This rod links the jaw case of a hand rivet setter to the crosshead that draws it. It carries 7 kN in tension over an 11.2 mm stroke. The datum is its front end.

- Jaw case: tapped M13 x 1, 18 mm deep; its rear face must seat at 15.5 mm.
- Pusher and spring: a 7.9 mm pusher slides inside the rod's front, with a 7.5 mm spring behind it that seats at 34.1 mm.
- Guide: a 13 mm bore in the aluminium body. The stretch from 43.8 to 61 mm passes through it.
- Crosshead: M10 x 1 stud, 13.5 mm long, seating on the rod's rear end at 90.8 mm. A 0.8 mm fillet at the stud's root is 10.2 mm across at the seat.

The rod goes in from the front, through a bore that narrows to 17 mm. The crosshead is then tightened to 25 N m, while the rod is held somewhere behind 58 mm, the only part in reach. Lightly oiled, with some dust. 10,000 a year.

Both ends are hollow, so the thin walls there decide the steel. Round the rear M10 thread a 12.9 mm rod has 52 mm² left: 7000 / 52 = 134 MPa. At the front thread's relief, 11.6 mm across with an 8 mm bore, it is 126 MPa. Heat-treated 42CrMo4 bar carries that with a wide margin and needs no hardening after machining.

The 12.9 mm shank has 0.1 mm of play in the guide. A 15.5 mm collar, 6 mm long, gives the jaw case its seat and still passes the 17 mm bore; a short cone leads from it to the shank.

Two flats, 11 mm apart and 8 mm long, hold the rod against the 25 N m. They start at 61.3 mm, just behind the stretch that runs in the guide, and the rod is solid there. The rear thread is tapped 16.5 mm deep, so the stud can't bottom. Its mouth is countersunk to 10.5 mm at 90°: without that, the fillet at the stud's root would ride on the first thread, 8.9 mm across, and hold the crosshead about 0.3 mm off its seat.

The rod is sawn, turned, milled on its flats and zinc plated.

The model, in CadQuery:

```python
"""Pull rod. z = 0 is its front end, and z points to the crosshead.

Places named _Y are measured along the whole tool, from the pivots of the two arms that draw the crosshead.
The tool's folding links swing those arms, and so set the stroke.
"""

import cadquery as cq
from math import acos, asin, cos, degrees, radians, sin, tan

LINK_HALF = 82.5
LINK_W = 12.7
SHUT = degrees(asin(LINK_W / LINK_HALF)) / 2  # the links' slant when they lie edge to edge
OPEN = 63  # their slant when pulled out
BUSH_D = 9
PIVOT_X, ARM_LEG, ARM_CRANK, ARM_BEND = 21, 65, 12, 127
BARREL_Y = -104.5
GUIDE_D = 13
CAP_L = 23.5
CAP_WALL = 7
CASE_L = 31.5
CASE_THREAD = 13
CASE_THREAD_L = 15.5
FINE = 1
JAW_PROUD = 2.7
JAW_L = 12.5
JAW_D = 9.6
JAW_SLOPE = 30
PUSHER_L = 20
PUSHER_BORE = 3.6
SPRING_L = 22
ROD_D = GUIDE_D - 0.1
COLLAR_D, COLLAR_L, ROD_BORE, ROD_TAP_L, ROD_DRILL_L = 15.5, 6, 8, 16.5, 19.5
ROD_FLATS, ROD_FLAT_L, ROD_FLAT_Y = 11, 8, -32.5  # they hold the rod while the crosshead is tightened
FRONT_FLANGE = 5
GROOVE = BUSH_D + 0.2
STUD_D = 10
STUD_SINK_D = 10.5  # a 90 degree countersink, which clears the fillet at the stud's root


def arm_angle(slant):
    """The angle of an arm's long leg when the links stand at that slant."""
    return degrees(acos((LINK_HALF * cos(radians(slant)) - PIVOT_X) / ARM_LEG))


def polar(radius, angle):
    return radius * cos(radians(angle)), radius * sin(radians(angle))


ARM_SHUT, ARM_SWING = arm_angle(SHUT), arm_angle(OPEN) - arm_angle(SHUT)
DRIVE_Y = polar(ARM_CRANK, ARM_SHUT + ARM_BEND)[1]
STROKE = DRIVE_Y - polar(ARM_CRANK, ARM_SHUT + ARM_SWING + ARM_BEND)[1]
NOSE_Y = BARREL_Y - CAP_L
CASE_Y = NOSE_Y + CAP_WALL + STROKE
ROD_Y = CASE_Y + CASE_L - CASE_THREAD_L
SPOOL_Y = DRIVE_Y - GROOVE / 2 - FRONT_FLANGE
ROD_L = SPOOL_Y - ROD_Y
JAW_Y = CASE_Y - JAW_PROUD
PUSHER_Y = JAW_Y + JAW_L - (JAW_D - PUSHER_BORE) / 2 * tan(radians(JAW_SLOPE))
SPRING_Y = PUSHER_Y + PUSHER_L
ROD_BORE_L = SPRING_Y + SPRING_L - ROD_Y


def turned(profile):
    """A solid of revolution about z, from (radius, z) corners."""
    return cq.Workplane("XZ").polyline(profile).close().revolve(360, (0, 0, 0), (0, 1, 0))


def threaded_end(d, pitch, shoulder, tip, ramp=0):
    """The corners of an outside thread, from its relief at the shoulder to its chamfered tip."""
    way, root = (1 if tip > shoulder else -1), d / 2 - 0.7 * pitch
    return [(root, shoulder), (root, shoulder + way * 1.6 * pitch), (d / 2, shoulder + way * (1.6 * pitch + ramp)), (d / 2, tip - way * 0.7 * pitch), (root, tip)]


COLLAR_END = CASE_THREAD_L + COLLAR_L
ROD_FRONT = [*threaded_end(CASE_THREAD, FINE, CASE_THREAD_L, 0)[::-1], (COLLAR_D / 2, CASE_THREAD_L)]
ROD_BACK = [(COLLAR_D / 2, COLLAR_END), (ROD_D / 2, COLLAR_END + 3), (ROD_D / 2, ROD_L - 0.3), (ROD_D / 2 - 0.3, ROD_L)]

core = (STUD_D - FINE) / 2
tapped = [(STUD_SINK_D / 2, ROD_L), (STUD_D / 2, ROD_L - (STUD_SINK_D - STUD_D) / 2), (STUD_D / 2, ROD_L - ROD_TAP_L), (core, ROD_L - ROD_TAP_L), (core, ROD_L - ROD_DRILL_L), (0, ROD_L - ROD_DRILL_L - core * tan(radians(20)))]
rod = turned([(0, ROD_BORE_L), (ROD_BORE / 2, ROD_BORE_L), (ROD_BORE / 2, 0), *ROD_FRONT, *ROD_BACK, *tapped])
flats = (
    cq.Workplane("XY", origin=(0, 0, ROD_FLAT_Y - ROD_Y))
    .rarray(ROD_FLATS + ROD_D, 1, 2, 1)
    .rect(ROD_D, ROD_D)
    .extrude(ROD_FLAT_L)
)

result = rod.cut(flats)
```
